Students change the battery of a small drone between flights, bare-handed. This part closes the bay. Datum: centre of the motor square, belly z = 0, tail toward +y.
- Opening in the curved tail: 35 mm wide, z 1.5 to 29, lower corners 1.8 mm, upper ones square.
- The floor below it has two slots, 6.6 mm wide at x ±8, from y 47.6 to 49.7, undercut toward the tail.
- Jambs stand outside x ±17.5, front faces at y 49.1, z 19 to 28.5. A ledge above ends at y 50.
- The pack ends at y 42.8, or 2 mm further when old, and must not rattle. Its balance plug, taped to that end, stands out 4 mm more, at x -5.5 to 5.5, z 6 to 11.5. A foam block, 24 x 8 mm and 7 mm thick, is available.
- Two 2.2 mm leads leave at x ±2.5, z 21.6, to a plug above.
- Flying into a wall, the pack pushes back with about 16 N.
- Up to 50 °C, dry. 300 a year.

Bare hands rule out screws, so the door hooks in below and snaps above. Two toes stand in the undercut slots, and the heel is cut away at 25° so that they stay down while the door swings shut.

Each side has an upright spring leaf, 1.6 mm thick and 21 mm long, with a barb that reaches 0.8 mm behind the jamb. Pinching tabs that stand out of the tail moves the leaf 2 mm, until its slot closes and stops it. The strain is then 1.5 × 1.6 × 2 / 21² = 1.1 %, which PA12 stands. Printing with the skin up lays the leaves in the layers, not across them.

A pusher, 5 mm behind a new pack, squeezes the 7 mm foam against it. Of the 16 N, about 5 N reaches each barb, or 0.5 MPa in shear at its root. A notch 9 mm wide, open at the top, lets the leads drop in.

CAD program (build123d, mm):

```python
"""Battery door. A piece of the tail's skin: its toes hook under the sill, and it swings shut and latches on two leaves."""

import functools
import math
from build123d import *

WALL, RIM, PLAY, LEAD_IN = 1.5, 44, 0.2, 0.3
HULL = [
    (0, 19.1, -51, 6, 3.4, 53, 5),
    (8, 19.4, -55.6, 10.5, 2.9, 53.3, 5.7),
    (14, 20.1, -58.6, 14.6, 2.55, 53.6, 6.7),
    (20, 21.4, -60, 19, 2.4, 54.1, 8.5),
    (26, 23.4, -60.4, 24.5, 2.35, 54.5, 11),
    (32, 24.6, -60.7, 29.5, 2.3, 54.8, 13),
    (38, 24.9, -60.9, 32.5, 2.28, 55, 13.7),
    (RIM, 25, -61, 34, 2.25, 55, 14),
]
TAIL_FULL = 2.8  # fullness of the tail's curve
BELLY_R = 2.2
DECK_END = 50
PACK, PACK_Y, PACK_SPARE = (34, 72, 25), -29.2, 2.5  # the pack's sizes, its front face, and the room behind it
PACK_END = PACK_Y + PACK[1]
BAY_W, DOOR_TOP, DOOR_R, DOOR_SWING = 35, 29, 1.8, 25
CUSHION, CUSHION_SET, CUSHION_Z = (24, 8, 7), 5, 16  # foam behind the pack: free size, thickness as squeezed, middle
TOE_X, TOE, TOE_HOOK, SILL_Y = 8, (6, 1.6, 1.35), 0.5, 49.7  # two toes that hook under the sill, on whose edge the door swings
LEAF_T, LEAF_Y, LEAF_ROOT = 1.6, PACK_END + PACK_SPARE, 4.5  # two upright spring leaves, pinched with about 2 N
LATCH_Z, LATCH_Y, LATCH_BARB, LATCH_RAMP = (22.5, 25.5), 49, 0.8, 3
LATCH_TRAVEL = 2  # of a leaf's tip to its stop, which draws the whole barb 0.6 clear of the jamb
PINCH_Y, PINCH_Z = 56, 21  # the tabs that are pinched to open it
LEAD_NOTCH, LEAD_NOTCH_Z = 9, 20.2  # for the pack's leads
SIDES = (-1, 1)


def level(z):
    return Plane.XY.offset(z)


def across(y):
    """A plane square to the length of the body: its x is x, its y is z, and it looks forward."""
    return Plane.XZ.offset(-y)


def block(x0, x1, y0, y1, z0, z1):
    """A box between two corners."""
    return Solid.make_box(abs(x1 - x0), abs(y1 - y0), abs(z1 - z0), Plane((min(x0, x1), min(y0, y1), min(z0, z1))))


def plan(z, half, nose, nose_depth, full, tail, tail_depth, inset=0.0):
    """The body's outline at one height: straight sides between two superellipses."""
    def end(y, depth, power, way):
        turns = [math.radians(a) for a in (0, 9, 25, 45, 65, 90, 115, 135, 155, 171, 180)]
        radii = [(abs(math.cos(t)) ** power + abs(math.sin(t)) ** power) ** (-1 / power) for t in turns]
        return [Vector(way * (half - inset) * r * math.cos(t), y + way * ((depth - inset) * r * math.sin(t) - depth), z) for t, r in zip(turns, radii)]

    front, back = end(nose, nose_depth, full, -1), end(tail, tail_depth, TAIL_FULL, 1)
    with BuildLine() as outline:
        Spline(*front, tangents=((0, -1, 0), (0, 1, 0)), tangent_scalars=(1, 1))
        Line(front[-1], back[0])
        Spline(*back, tangents=((0, 1, 0), (0, -1, 0)), tangent_scalars=(1, 1))
        Line(back[-1], front[0])
    return Face(outline.wire())


@functools.cache
def hull(inset=0.0, floor=0.0, edge=BELLY_R):
    """The tub as a solid, drawn in by inset, from floor to the rim, with its lower edge rounded."""
    def low(turn):
        z = floor + edge * (1 - math.cos(math.radians(turn))) * (turn > 10)
        return plan(*[a + (b - a) * z / HULL[1][0] for a, b in zip(*HULL[:2])], inset=inset + edge * (1 - math.sin(math.radians(turn))))

    with BuildPart() as tub:
        loft([low(turn) for turn in (10, 30, 50, 70, 90)])
        loft([low(90), *[plan(*row, inset=inset) for row in HULL[1:]]])
    return tub.part


def room():
    """The inside of the tub."""
    return hull(WALL, WALL, BELLY_R - WALL)


half, foot = BAY_W / 2 - LEAD_IN, WALL + PLAY
leaf = half - LEAF_T
with BuildPart() as fittings:
    add(block(-CUSHION[0] / 2, CUSHION[0] / 2, PACK_END + CUSHION_SET, 56, CUSHION_Z - CUSHION[1] / 2, CUSHION_Z + CUSHION[1] / 2))  # pusher
    add(block(-half, half, PACK_END + CUSHION_SET, 56, foot, LEAF_ROOT))
    for s in SIDES:
        add(block(s * (CUSHION[0] / 2 - 1), s * half, LEAF_Y, 56, foot, LEAF_ROOT))
        add(block(s * (CUSHION[0] / 2 - 1), s * (leaf - LATCH_TRAVEL), PACK_END + CUSHION_SET, 56, LEAF_ROOT, CUSHION_Z))  # ties the leaf's root to the pusher
        add(block(s * leaf, s * half, LEAF_Y, 56, LEAF_ROOT, LATCH_Z[1]))
        add(block(s * CUSHION[0] / 2, s * half, DECK_END + 0.5, 56, LATCH_Z[1] + 0.6, DOOR_TOP))  # stops against the ledge's end
    add(hull(WALL / 2, WALL / 2, BELLY_R - WALL / 2), mode=Mode.INTERSECT)
with BuildPart() as door:
    add(hull())
    add(room(), mode=Mode.SUBTRACT)
    add(fittings.part)
    with BuildSketch(across(LEAF_Y)):
        with Locations((0, foot)):
            RectangleRounded(2 * half, DOOR_TOP - LEAD_IN - foot, DOOR_R - PLAY, align=(Align.CENTER, Align.MIN))
        with Locations((0, LEAD_NOTCH_Z)):
            RectangleRounded(LEAD_NOTCH, 20, 2, align=(Align.CENTER, Align.MIN), mode=Mode.SUBTRACT)
        for s in SIDES:  # the slots that free the leaves, and stop them when they are pinched
            with Locations((s * (leaf - LATCH_TRAVEL / 2), LEAF_ROOT)):
                SlotOverall(LATCH_Z[1] + 0.6 - LEAF_ROOT, LATCH_TRAVEL, rotation=90, align=(Align.MIN, Align.CENTER), mode=Mode.SUBTRACT)
            with Locations((s * half, LATCH_Z[1] + 0.6)):
                Rectangle(2 * (LEAF_T + LATCH_TRAVEL), 0.6, align=(Align.CENTER, Align.MAX), mode=Mode.SUBTRACT)
            with Locations((s * (leaf - LATCH_TRAVEL / 2), LATCH_Z[1])):
                Rectangle(LATCH_TRAVEL, LATCH_TRAVEL, align=(Align.CENTER, Align.MAX), mode=Mode.SUBTRACT)
    extrude(amount=-15, mode=Mode.INTERSECT)
    with BuildSketch(Plane.YZ):  # the heel is cut away, so that the toes stay down while the door swings
        Polygon((SILL_Y, WALL), (SILL_Y + 6, WALL), (SILL_Y + 6, WALL + 6 * math.tan(math.radians(DOOR_SWING))), align=None)
    extrude(amount=BAY_W, both=True, mode=Mode.SUBTRACT)
    with BuildSketch(level(LATCH_Z[0])):
        barb, ramp = BAY_W / 2 + LATCH_BARB, LATCH_Y - 0.5 - LATCH_RAMP
        Polygon((half, ramp), (barb, LATCH_Y - 0.5), (barb, LATCH_Y), (half, LATCH_Y), align=None)
        mirror(about=Plane.YZ)
    extrude(amount=LATCH_Z[1] - LATCH_Z[0])
    with BuildSketch(level(PINCH_Z)) as tabs:
        Polygon((leaf, LATCH_Y), (half, LATCH_Y), (half, PINCH_Y), (leaf, PINCH_Y), align=None)
        fillet(tabs.vertices().group_by(Axis.Y)[-1], 0.5)
        mirror(about=Plane.YZ)
    extrude(amount=LATCH_Z[1] - PINCH_Z)
    with BuildSketch(*[Plane.YZ.offset(s * TOE_X) for s in SIDES]):
        back, tip = SILL_Y - 0.1, WALL - TOE[2]
        Polygon((back - TOE[1], foot), (back - TOE[1], WALL - LEAD_IN), (back - TOE[1] + TOE_HOOK, tip), (back + TOE_HOOK, tip), (back, WALL), (back, foot), align=None)
    extrude(amount=TOE[0] / 2, both=True)

result = door.part
```
